A robot carries its sensors on a slim hoop over its body, and this part is the hoop's skeleton. Datum: the robot's centre plane, heights from the floor.

Each leg's centre line runs from x ±199 at height 467 to x ±182 at 867, and on upward at the same 2.4° lean. The top run's centre line is at 1,780. Clamps 30 mm high hold each leg at those two heights; their bore can be chosen to suit. Antennas inside the plastic covers leave 13.5 mm from the centre line toward the outside.

Six cover supports sit on the legs' inner sides at about 1,070, 1,350 and 1,630, and two under the top run at x ±65. Each is held by one 3.5 mm tapping screw.

Allow for a person pulling the top with 200 N, forward or back, while the frame is held at the upper clamps. Thirty a year.

The load decides the section. Each leg takes 100 N, 0.9 m above the upper clamp: 90 N m. A 25 × 2 mm tube has 770 mm³, so it sees about 117 MPa, which 6063-T6 bears. A 20 × 2 mm tube has 464 mm³ and would see 194 MPa, about its yield. At 25 mm across, the tube still clears the antennas by 1 mm.

I bend the whole hoop from one length, about 2.94 m, so there are no joints to weld or align. The corners have a 50 mm centre-line radius, twice the diameter. The tube is bent soft and aged afterwards, because the hardened alloy may crack at that radius.

The feet end at height 435, below the lower clamps. Eight 2.8 mm pilots go through the inner wall only, drilled in a jig. On the legs they lie at the neutral axis for a forward or backward pull, so they cost little strength.

The part in CadQuery (millimetres):

```python
"""Loop core."""

import math
import cadquery as cq

SIDES = (-1, 1)  # left and right, as seen from the front
MID_Y = 90  # the body's widest line and the loop's middle plane, behind the axle
HEIGHT = 1800
LOOP_HALF = 163
LEAN = 2.4
CORE_U, CORE_D, CORE_WALL, CORE_R, CORE_Z, CORE_PILOT = 20, 25, 2, 50, 435, 2.8
SADDLE_Z = (1070, 1350, 1630)
SADDLE_SEAT = 42
BLOCK_X = 65


def sin(degrees):
    return math.sin(math.radians(degrees))


def cos(degrees):
    return math.cos(math.radians(degrees))


def tan(degrees):
    return math.tan(math.radians(degrees))


def leg_x(z):
    return LOOP_HALF + (HEIGHT - z) * tan(LEAN)


def leg(side, z):
    """On the outer face of a leg's plastic cover at height z: x runs inward and is called u here, z runs up the leg."""
    return cq.Location((0, MID_Y, 0), (0, 0, 1), 90 + 90 * side) * cq.Location((-leg_x(z), 0, z), (0, 1, 0), LEAN)


def on_leg(z, u):
    """x and z of a point in the right leg."""
    x, _, height = (leg(1, z) * cq.Location((u, 0, 0))).toTuple()[0]
    return x, height


def core_path():
    """The core's middle line in x and z, from its left foot to its right."""
    foot_x, foot_z = on_leg(CORE_Z, CORE_U)
    top_x, top_z = leg_x(HEIGHT - CORE_U) - CORE_U / cos(LEAN), HEIGHT - CORE_U
    setback = CORE_R * tan((90 - LEAN) / 2)  # from the sharp corner to either end of its bend
    bend_x, bend_z = top_x + setback * sin(LEAN), top_z - setback * cos(LEAN)
    return (
        cq.Workplane("XZ", origin=(0, MID_Y, 0))
        .moveTo(-foot_x, foot_z)
        .lineTo(-bend_x, bend_z)
        .tangentArcPoint((setback - top_x, top_z), relative=False)
        .lineTo(top_x - setback, top_z)
        .tangentArcPoint((bend_x, bend_z), relative=False)
        .lineTo(foot_x, foot_z)
        .wire()
    )


def saddle_places():
    return [leg(side, z) for side in SIDES for z in SADDLE_Z]


def block_places():
    return [cq.Location((side * BLOCK_X, MID_Y, HEIGHT), (0, 1, 0), 90) for side in SIDES]


core = (
    cq.Workplane(cq.Plane(leg(-1, CORE_Z) * cq.Location((CORE_U, 0, 0))))
    .circle(CORE_D / 2)
    .circle(CORE_D / 2 - CORE_WALL)
    .sweep(core_path())
)

# pilot holes, from the core's middle line to the screws' seats
pilot = cq.Solid.makeCylinder(
    CORE_PILOT / 2, SADDLE_SEAT - CORE_U, cq.Vector(CORE_U, 0, 0), cq.Vector(1, 0, 0)
)
for place in saddle_places() + block_places():
    core = core.cut(cq.Workplane(obj=pilot.moved(place)))

result = core
```
